Job: the front half of a toy robot's left upper arm, 60,000 a year. It carries the shoulder's spread joint and half of the elbow.

Zero is the spread axis, which runs fore and aft; x is outward, y up along the arm, z forward. The rear half meets this one at z = 0, and its screws come from behind.

At zero sits the shoulder's eye: 19.2 mm across, 9 thick about z = 0, with a 6.85 bore, on a blade 14 wide. Both its faces are recessed round the bore, about 16 across and 2.7 deep. An O-ring lies in the rear recess; a boss on the rear half reaches 0.8 into it and squeezes the ring, so that friction holds the arm where it is put. The arm must spread from 16° to 86° off plumb and stop there.

The elbow axis runs along x at y = −75, with its middle at x = −6.5. The forearm's two cheeks, 17.5 in radius, lie 8.3 either side of that middle. Their 6.5 mm pivot passes through this arm. A tooth on the forearm, 4.6 wide and starting 12 from the axis, must stop the bend at 0 and 60°; it tends to prise the halves apart.

A child may pull the hand with 90 N.

Everything here hangs on the eye, so the pivot is moulded into this half: a 6.5 mm post that passes through the bore and takes a screw from behind. If it carried the 90 N alone, with a 4.5 mm lever, it would see about 15 MPa. Four ribs round its root give the eye a flat face to turn on. The blade's slot cuts the upper one back to about 7.7 mm from the axis, short of the eye's rim, so the rim turns on the other three.

The shell is injection moulded ABS with 2.2 mm walls. A slot lets the blade through, and its two ends stop the spread at 16° and 86°.

At the elbow the arm narrows to a knuckle about 16 mm wide that fits between the cheeks. A notch in it takes the tooth and limits the bend. Since the tooth prises the seam open, one screw boss stands only 11 mm above the elbow axis; another is at y = −42. The knuckle's side walls run on up inside the arm as 2 mm webs, so the halves do not bend apart. A tongue locates the seam, except round the thin knuckle, where the halves butt.

The part in build123d (millimetres):

```python
"""Left upper arm front."""

import math
from bisect import bisect
from functools import cache
from itertools import accumulate
from build123d import *

WALL = 2.2
DRAFT = 1
RIB_DRAFT = 0.6
SHUT_LEAN = 3.5
LIP, LIP_H = 1, 1.6  # the outer lip of a seam, and the height of the tongue behind it
FULL = 99  # a corner that is rounded as far as its sides allow
PILOT_D = 2.2
BOSS_D = 5.5
ELBOW = (-6.5, -75)
SPREAD = (16, 86)
BEND = 60
BLADE_W = 14
BLADE_T = 9
EYE_R = 9.6
PIVOT_D = 6.5
RING_SUNK = 0.8
UPPER_ARM = [(-67, -29.5, 16.5, 14.5), (-56, -30.5, 19, 19), (-32, -30.5, 23, 24.5), (-10, -26, 24.5, 26), (2, -23.5, 24, 25.5),
             (12, -20, 20.5, 22), (19, -14, 14.5, 15.5), (23, -6.5, 6.5, 7)]  # along, inner side, outer side, half depth
UPPER_ARM_SCREW, KNUCKLE_SCREW = (-5, -42, 0, 19), (ELBOW[0], ELBOW[1] + 11, 0, 12)  # the second takes the prising of the elbow's stop
BARREL_R = 17.5
KNUCKLE_HALF = 8
ELBOW_TOOTH = (12, 2.3)  # the stop: its inner end from the axis, and its half width


def tan(degrees):
    return math.tan(math.radians(degrees))


def polar(radius, degrees, x=0, y=0):
    return x + radius * math.cos(math.radians(degrees)), y + radius * math.sin(math.radians(degrees))


def both_sides(half):
    """A list of points from the middle line outward, completed by its mirror image."""
    return [(-p[0], *p[1:]) for p in half[::-1] if p[0]] + list(half)


def oblong(x0, x1, y0, y1, radius=0):
    return [(x0, y0, radius), (x1, y0, radius), (x1, y1, radius), (x0, y1, radius)]


def outline(points, inset=0, z=0):
    """A closed line through corners (x, y) or (x, y, radius), moved inward by inset."""
    corners = [Vector(p[0], p[1], z) for p in points]
    hand = math.copysign(1, sum(a.cross(b).Z for a, b in zip(corners, corners[1:] + corners[:1])))
    bends = []
    for k, corner in enumerate(corners):
        come, go = (corner - corners[k - 1]).normalized(), (corners[(k + 1) % len(corners)] - corner).normalized()
        corner = corner + Vector(0, 0, hand).cross(come + go) * (inset / (1 + come.dot(go)))
        if len(points[k]) < 3 or not points[k][2]:
            bends.append([corner])
            continue
        radius = max(points[k][2] - inset * math.copysign(1, hand * come.cross(go).Z), 0.3)
        half = math.acos(come.dot(go)) / 2
        crown = corner + (go - come).normalized() * radius * (1 / math.cos(half) - 1)
        bends.append([corner - come * radius * math.tan(half), crown, corner + go * radius * math.tan(half)])
    edges = []
    for bend, following in zip(bends, bends[1:] + bends[:1]):
        if len(bend) == 3:
            edges.append(Edge.make_three_point_arc(*bend))
        if (following[0] - bend[-1]).length > 1e-6:
            edges.append(Edge.make_line(bend[-1], following[0]))
    return Wire(edges)


def profile(points, inset=0):
    face = Face(outline(points, inset))
    return face if face.normal_at().Z > 0 else -face


def stack(points, levels):
    """An outline carried through levels (z, inset): drafted walls and chamfers."""
    return Solid.make_loft([outline(points, inset, z) for z, inset in levels], ruled=True)


def prism(points, z0, z1, draft=DRAFT, inset=0):
    """An outline at z0, extruded to z1 and narrowing by the draft (widening, if that is negative)."""
    if not draft:
        return Solid.extrude(Face(outline(points, inset, z0)), (0, 0, z1 - z0))
    return stack(points, [(z0, inset), (z1, inset + abs(z1 - z0) * tan(draft))])


def post(x, y, d, z0, z1, draft=0):
    """A round post or hole, d across at z0, narrowing toward z1 by the draft (widening, if that is negative)."""
    at, high = Plane((x, y, z0), x_dir=(0.6, 0.8, 0), z_dir=(0, 0, z1 - z0)), abs(z1 - z0)
    return Solid.make_cone(d / 2, d / 2 - high * tan(draft), high, at) if draft else Solid.make_cylinder(d / 2, high, at)


def rib(x0, x1, y0, y1, tip, root):
    """A rib that has these sizes at its tip and thickens toward its root."""
    return prism(oblong(x0, x1, y0, y1), tip, root, -RIB_DRAFT)


def turned(points, axis=Axis.Z):
    """A solid of revolution from corners (radius, place along the axis[, corner radius])."""
    plane = Plane(axis.position, x_dir=(0, 0, -1) if abs(axis.direction.Z) < 0.5 else (1, 0, 0), z_dir=axis.direction)
    face = Plane(plane.origin, x_dir=plane.x_dir, z_dir=-plane.y_dir) * profile(points)
    return Solid.revolve(face, 360, axis)


def slab(z0, z1, reach=700):
    return Solid.make_box(2 * reach, 2 * reach, abs(z1 - z0), Plane((-reach, -reach, min(z0, z1))))


def united(solids):
    first, *rest = solids
    return first.fuse(*rest) if rest else first


def flowing(rows, count, lead):
    """Rows of numbers on curves through the given rows that never overshoot them, spaced along the leading columns and closer at the ends."""
    steps = [math.hypot(b[0] - a[0], max(abs(b[i] - a[i]) for i in lead)) for a, b in zip(rows, rows[1:])]
    rates = [[(v - u) / h for u, v in zip(a, b)] for a, b, h in zip(rows, rows[1:], steps)]
    slopes = [rates[0], *([2 * p * q / (p + q) if p * q > 0 else 0 for p, q in zip(a, b)] for a, b in zip(rates, rates[1:])), rates[-1]]
    run, out = [0, *accumulate(steps)], []
    for i in range(count):
        share = i / (count - 1)
        k = min(bisect(run, along := run[-1] * (share - 0.12 * math.sin(2 * math.pi * share))), len(steps)) - 1
        t, h = (along - run[k]) / steps[k], steps[k]
        out.append([(1 + 2 * t) * (1 - t) ** 2 * a + t * (1 - t) ** 2 * h * p + t * t * (3 - 2 * t) * b + t * t * (t - 1) * h * q
                    for a, b, p, q in zip(rows[k], rows[k + 1], slopes[k], slopes[k + 1])])
    return out


def sunk(table, level, wall, ring):
    """The corners (as complex numbers, clockwise) of a section at this level, one wall under the skin that the table gives."""
    levels = [row[0] for row in table]

    def skin(at):
        k = max(min(bisect(levels, at), len(table) - 1), 1)
        t = min(max((at - levels[k - 1]) / (levels[k] - levels[k - 1]), 0), 1)
        row = [a + t * (b - a) for a, b in zip(table[k - 1][1:], table[k][1:])]
        return [complex(*row[i:i + 2]) for i in range(0, len(row), 2)]

    here = skin(level)
    near = [(skin(level + wall * math.sin(a)), wall * math.cos(a)) for a in (math.pi * k / 32 for k in range(-16, 17))]
    out = []
    for k, corner in enumerate(here):
        sides = [here[(j + 1) % len(here)] - here[j] for j in (k - 1, k) if ring or 0 <= j < len(here) - 1]
        inward = [-1j * s / abs(s) for s in sides]
        depth = [max(((other[k] - corner) / n).real + rest for other, rest in near) for n in inward]
        if len(sides) == 1:
            out.append(corner + depth[0] / inward[0].real)
            continue
        middle = sum(inward) / abs(sum(inward))
        turn = inward[0] / middle
        out.append(corner + middle * complex(sum(depth) / 2 / turn.real, (depth[0] - depth[1]) / 2 * turn.imag / (turn.imag ** 2 + 0.03)))
    return out


def section(corners, rounds, ring):
    """The line through a section's corners, which are rounded over these lengths, or as far as the sides allow."""
    count, edges, ends = len(corners), [], []
    for k, corner in enumerate(corners):
        reach = [(corners[j] - corner).normalized() * min(rounds[k], 0.94 * (corners[j] - corner).length * rounds[k] / (rounds[k] + rounds[j]))
                 if rounds[k] else Vector() for j in (k - 1, (k + 1) % count)]
        ends.append((corner + reach[0], corner + reach[0] * 0.45, corner + reach[1] * 0.45, corner + reach[1]))
    for k, bend in enumerate(ends):
        if rounds[k]:
            edges.append(Edge.make_bezier(*bend))
        if ring or k < count - 1:
            edges.append(Edge.make_line(bend[-1], ends[(k + 1) % count][0]))
    return Wire(edges)


def body(rows, rounds, wall=0, side=1, creases=(), ring=False, sections=0):
    """A sculpted solid lofted through rows (level, corners); with wall, the room in it. It flows, but for creases at the levels named.
    A half shell runs along Y, and its corners (x, height) go over from the parting plane and back to it, on that side.
    A ring runs up Z from an open bottom, and its corners (x, y) go round clockwise."""
    rows = [[level, *(v for corner in corners for v in corner)] for level, corners in rows]
    breaks = [0, *(k for k, row in enumerate(rows) if row[0] in creases), len(rows) - 1]
    runs = [rows[a:b + 1] for a, b in zip(breaks, breaks[1:])]
    lead = (1, 2, 4) if ring else (1, -2)
    table = [rows[0], *(row for run in runs for row in flowing(run, 121, lead)[1:])]
    low, high = rows[0][0], rows[-1][0]
    rounds = [r and max(r - wall / 2, 0.6) for r in (rounds if ring else (0, *rounds, 0))]
    faces, wires = [], []
    for run in runs:
        a, b, first = run[0][0], run[-1][0], len(wires)
        start, end = a + wall * (a == low and not ring), b - wall * (b == high)
        for row in flowing(run, sections or (2 if len(run) == 2 else (2 if len(rows) < 9 else 3) * len(run) + 1), lead):
            level = start + (row[0] - a) * (end - start) / (b - a)
            corners = sunk(table, level, wall, ring) if wall else [complex(*row[i:i + 2]) for i in range(1, len(row), 2)]
            lean = tan(DRAFT) * (2 * (level - low) / (high - low) - 1)  # draft on the end faces
            wires.append(section([Vector(c.real, c.imag, level) if ring else Vector(c.real, level - lean * c.imag, side * c.imag) for c in corners], rounds, ring))
        faces += Shell.make_loft(wires[first:], ruled=len(run) == 2).faces()
    faces += [Face(wire if ring else wire.close()) for wire in (wires[0], wires[-1])]
    if not ring:
        faces.append(Face(Wire([e for face in faces for e in face.edges() if abs((e @ 0.3).Z) + abs((e @ 0.7).Z) < 1e-4])))
    return Solid(Shell(faces))


def arch(half_width, height, lean=2, middle=0):
    """The corners of a half section that leans in from the parting plane."""
    top = half_width - height * tan(lean)
    return [(middle - half_width, 0), (middle - top, height), (middle + top, height), (middle + half_width, 0)]


def lathed(x, y, points):
    """A turned feature that stands at x, y."""
    return turned(points).rotate(Axis.Z, 53).translate((x, y, 0))


def half_turned(points, side, axis):
    """The half of a solid of revolution that lies on one side of the parting plane; its axis lies in that plane."""
    across = Vector(0, 0, 1).cross(axis.direction)
    return Solid.revolve(Plane(axis.position, x_dir=across, z_dir=(0, 0, -1)) * profile(points), 180 * side, axis)


def boss(x, y, seat, depth, way=1):
    return post(x, y, BOSS_D, seat, seat + way * (depth + 14), -RIB_DRAFT)


def pilot(x, y, seat, depth, way=1):
    r = PILOT_D / 2
    return lathed(x, y, [(0, seat), (r + 0.3, seat), (r, seat + way * 0.3), (r - depth * tan(RIB_DRAFT), seat + way * depth), (0, seat + way * depth)])


def room(form, side, fittings=()):
    """The hollow of a half shell, less the bosses and ribs that stand in it."""
    hollow = united(form(side, WALL))
    return hollow.cut(*fittings) if fittings else hollow


def past_seam(fittings, side):
    """What of these fittings reaches into the other half."""
    return [f & slab(0, -side * 99) for f in fittings if min(side * f.bounding_box().min.Z, side * f.bounding_box().max.Z) < -0.01]


def seam_band(form, side, outer, inner, reach):
    """A band along the seam, between two depths under the skin."""
    rim = lambda wall: united([face for solid in form(side, wall) for face in solid.faces().filter_by(Plane.XY) if abs(face.center().Z) < 1e-4])
    return [Solid.extrude(face, (0, 0, reach)) for face in rim(outer).cut(rim(inner)).faces()]


def tongue(form, side, play=0.15):
    return seam_band(form, side, LIP + play, WALL - play * 2 / 3, -side * LIP_H)


ELBOW_AXIS = Axis((*ELBOW, 0), (1, 0, 0))


@cache
def upper_arm_form(side, wall=0):
    limb = body([(y, arch((b - a) / 2, d, 2, (a + b) / 2)) for y, a, b, d in UPPER_ARM], (FULL, FULL), wall, side)
    r, half = BARREL_R - 0.2 - wall, KNUCKLE_HALF + 0.8 - 1.4 * wall
    return [limb, half_turned([(0, -half), (r, 0.8 - half), (r, half - 0.8), (0, half)], side, ELBOW_AXIS)]


PIVOT_FLOOR = RING_SUNK - BLADE_T / 2


def upper_arm_openings():
    """Room for the forearm's cheeks; the slot for the hub's blade, whose ends stop the spread; the elbow's bore and stop notch."""
    half, (first, last) = BLADE_W / 2 + 0.02 + BLADE_T / 2 * (tan(SHUT_LEAN) - tan(DRAFT)), (180 - a for a in SPREAD)
    low, high = polar(half, first + 90), polar(half, last - 90)
    slot = [polar(12, first, *low), polar(34, first, *low), polar(44, (first + last) / 2), polar(34, last, *high), polar(12, last, *high)]
    cheeks = [turned([(0, k * (KNUCKLE_HALF - 0.8)), (BARREL_R - 0.5, k * (KNUCKLE_HALF - 0.05)), (BARREL_R + 0.5, k * (KNUCKLE_HALF + 0.1)), (BARREL_R + 0.5, k * 34), (0, k * 34)], ELBOW_AXIS) for k in (1, -1)]
    start, flank = ELBOW_TOOTH[0] - 0.5, polar(ELBOW_TOOTH[1] + 0.02, BEND / 2, 0, ELBOW[1])
    inner, outer = (polar(along, BEND / 2 - 90, *flank) for along in (start, BARREL_R + 6))
    notch = both_sides([(0, inner[1] + 0.3), inner, outer])
    return [*cheeks, *(prism(slot, 0, k * (BLADE_T / 2 + 0.4), SHUT_LEAN) for k in (1, -1)), Plane.YZ * post(ELBOW[1], 0, PIVOT_D + 0.6, -20, 10), Plane.ZY * prism(notch, -10, 20, 0)]


def above_knuckle(bands, gap):
    """The knuckle's thin walls butt without a tongue."""
    return [band & prism(oblong(-40, 40, ELBOW[1] + BARREL_R + gap, 40), -5, 5, 0) for band in bands]


def knuckle_webs(side):
    """The knuckle's side walls go on up the arm, so that a pull on the hand cannot bend its halves apart."""
    x, y = ELBOW
    return [rib(x + k * (KNUCKLE_HALF - 1.8), x + k * (KNUCKLE_HALF + 0.2), y + 6, UPPER_ARM_SCREW[1] - 6, 0, side * 30) for k in (1, -1)]


def pivot_boss(tip, thrust, root, reach):
    """The pivot of a friction joint, with four ribs for the eye to bear on; the blade's slot later cuts the upper one short of the eye's rim."""
    return [post(0, 0, PIVOT_D, tip, root, -RIB_DRAFT), rib(-reach, reach, -0.7, 0.7, thrust, root), rib(-0.7, 0.7, -reach, reach, thrust, root)]


@cache
def make_left_upper_arm_front():
    fittings = [*pivot_boss(PIVOT_FLOOR, BLADE_T / 2, 30, EYE_R), boss(*UPPER_ARM_SCREW), boss(*KNUCKLE_SCREW)]
    with BuildPart() as arm:
        add(upper_arm_form(1))
        add(room(upper_arm_form, 1, fittings + knuckle_webs(1)), mode=Mode.SUBTRACT)
        add(above_knuckle(tongue(upper_arm_form, 1, 0.1), 2.3) + past_seam(fittings, 1))
        add([*upper_arm_openings(), pilot(*UPPER_ARM_SCREW), pilot(*KNUCKLE_SCREW), pilot(0, 0, PIVOT_FLOOR, 23.5)], mode=Mode.SUBTRACT)
    return arm.part


result = make_left_upper_arm_front()
```
